- Job: hold a drone's folding arm open or folded, against 13 N mm of motor twist, yet let a hand move it.
- Datum: hinge axis, lug floor z = 0.
- A fixed 2.5 mm pin stands on the axis.
- The lug's floor has two pairs of opposed radial grooves, 0.8 deep, radius 1.95 to 4.25, flanks closing from ±22° at the floor to ±6° at the bottom. Each pair lies 4° past the arm's stop.
- The arm turns above, its underside at z = 0.2. It has a round pocket 8.9 across and a keyway 3.2 wide, out to radius 5.95, up to z = 3.9. At rest the grooves lie square to the keyway, but for those 4°.
- A 4.4 mm coil spring, 7.7 long free and 6 fitted, presses down at z = 1.4 with about 18 N.
- The arm is lowered over pin, this part and spring in assembly.
- 240,000 a year; dust, no grease.

The cam must turn with the arm, slide on the pin and ride over the lug dry. Acetal slides well without grease and moulds cleanly at this size.

It is a disc 8.8 mm across and 1.2 mm thick with a 2.6 mm bore. Two opposed ridges, 0.8 mm high, keep the spring's push balanced about the pin. At their middle radius of 3.1 mm the flanks rise 0.8 over 0.93 mm. So 18 N gives 18 x 3.1 x 0.8 / 0.93 = 48 N mm before friction, over three times the motor's twist. Because the grooves lie past the stops, each ridge rests on one flank and keeps pressing the arm home.

The key is 3 mm wide and rises to 2.7 mm, narrowing toward its top. The spring first bears when the arm is still 1.7 mm too high, and by then the key is already 1 mm into its slot.

The part in build123d (millimetres):

```python
"""Hinge cam. Slides on the pin. Its ridges set it for the arm, whose keyway finds the tapered key before the spring bears.
z = 0 is the disc's underside, which rests 0.2 above the lug's floor; the key points along +x."""

import math
from build123d import *

pilot_d = 1.35
arm_w = 11
pin_d = 2.5
pin_play = 0.1
cam_d = 8.8
cam_t = 1.2
key_w = 3
key_h = 2.7
ridge_h = 0.8
ridge_rs, ridge_halves = (2.2, 4), (22, 6)         # inner and outer end; half the angle at its root and at its crest


def slope(angle):
    return math.tan(math.radians(angle))


def rect(x0, x1, y0, y1, r=0):
    (x0, x1), (y0, y1) = sorted((x0, x1)), sorted((y0, y1))
    return [(x0, y0, r), (x1, y0, r), (x1, y1, r), (x0, y1, r)]


def outline(corners, z=0.0, inset=0.0):
    """Lines and arcs round anticlockwise corners (x, y, radius), moved in by inset. z may be a function of x and y."""
    lift = lambda p: Vector(p.X, p.Y, z(p.X, p.Y) if callable(z) else z)
    bends = []
    for before, (x, y, r), after in zip(corners[-1:] + corners[:-1], corners, corners[1:] + corners[:1]):
        u, v = (Vector(x, y) - Vector(*before[:2])).normalized(), (Vector(*after[:2]) - Vector(x, y)).normalized()
        turn = math.atan2(u.cross(v).Z, u.dot(v))
        inward = Vector(-u.Y - v.Y, u.X + v.X).normalized()
        p = Vector(x, y) + inward * (inset / math.cos(turn / 2))
        if not r:
            bends.append([lift(p)])
        elif abs(turn) < 1e-6:
            bends.append([lift(p - u * r), lift(p + v * r)])
        else:
            radius = max(r - math.copysign(1, turn) * inset, 0.3)
            back = radius * math.tan(abs(turn) / 2)
            bends.append([lift(p - u * back), lift(p + inward * math.copysign(radius / math.cos(turn / 2) - radius, turn)), lift(p + v * back)])
    edges = []
    for bend, following in zip(bends, bends[1:] + bends[:1]):
        if len(bend) > 1:
            edges.append(Edge.make_three_point_arc(*bend) if len(bend) == 3 else Edge.make_line(*bend))
        edges.append(Edge.make_line(bend[-1], following[0]))
    return Wire(edges)


def slab(corners, *levels):
    """A ruled loft through levels (z, inset), or (z, inset, corners) where the plan changes."""
    return Solid.make_loft([outline(level[2] if len(level) > 2 else corners, *level[:2]) for level in levels], ruled=True)


def turned(*profile, at=(0, 0)):
    """A profile of (r, z) revolved about a vertical axis."""
    return Pos(*at) * Solid.revolve(Face(Wire.make_polygon([(r, 0, z) for r, z in profile])), 360, Axis.Z)


def pilot(at, z0, z1, d=pilot_d):
    """A round hole from z0 to z1, here the pin's bore, with a lead-in at its mouth z0."""
    way = math.copysign(1, z1 - z0)
    return turned((0, z0 - way), (d / 2 + 0.2, z0 - way), (d / 2 + 0.2, z0), (d / 2, z0 + 0.3 * way), (d / 2, z1), (0, z1), at=at)


def cut(*tools):
    add(list(tools), mode=Mode.SUBTRACT)


def detent_ridges(z, grow=0.0):
    """The cam's two ridges, hanging from z, with radial flanks; lengthened, they are the lug's grooves."""
    def sector(half, inset):
        inner, outer = ridge_rs[0] + inset, ridge_rs[1] - inset
        return [(way * r * slope(half), r, 0) for r, way in ((inner, 1), (outer, 1), (outer, -1), (inner, -1))]

    ridge = slab(sector(ridge_halves[0], -grow), (z, 0), (z - ridge_h, 0, sector(ridge_halves[1], 0.1 - grow)))
    return [ridge, Rot(0, 0, 180) * ridge]


key_x0, key_x1 = cam_d / 2 + 0.1, arm_w / 2 + 0.2
with BuildPart() as part:
    with BuildSketch():
        Circle(cam_d / 2)
        Rectangle(key_x1, key_w, align=(Align.MIN, Align.CENTER))
    extrude(amount=cam_t)
    add(detent_ridges(0))
    add(slab(rect(key_x0, key_x1, -key_w / 2, key_w / 2), (cam_t, 0), (key_h, 0, rect(key_x0 + 0.05, key_x1 - 0.25, -key_w / 2 + 0.7, key_w / 2 - 0.7))))
    cut(pilot((0, 0), 0, cam_t, pin_d + pin_play))

result = part.part
```
